Between two opposed nests of disc springs on a clamp bolt, something has to keep the nests apart and pass 10.5 kN from rim to rim. The springs measure 28 mm outside and 14.2 mm in the bore. Guide collars of 14 mm come through the nests from both sides and reach up to 1.1 mm past each nest when the springs are flat; they must not touch each other. 4,000 pieces a year, for warm, dry air.

Two collars reaching 1.1 mm each need 2.2 mm, so 2.5 mm sheet keeps them 0.3 mm apart even with flat springs. The outside is 28 mm, like the springs, so the loaded rims are backed to their edge. The 14.2 mm bore runs on the collars with 0.2 mm of play and keeps the washer centred.

The rims bear on a narrow ring and slide a little as the springs flatten. C45 is therefore hardened, then blued against rust. A flat ring in a stock thickness needs no tool: it is laser-cut.

The part in CadQuery (millimetres):

```python
"""Spacer washer."""

import cadquery as cq

SPRING_D = 28
SPACER_T = 2.5
SPRING_BORE = 14.2
outside = SPRING_D
bore = SPRING_BORE
height = SPACER_T

result = cq.Workplane("XY").circle(outside / 2).circle(bore / 2).extrude(height)
```
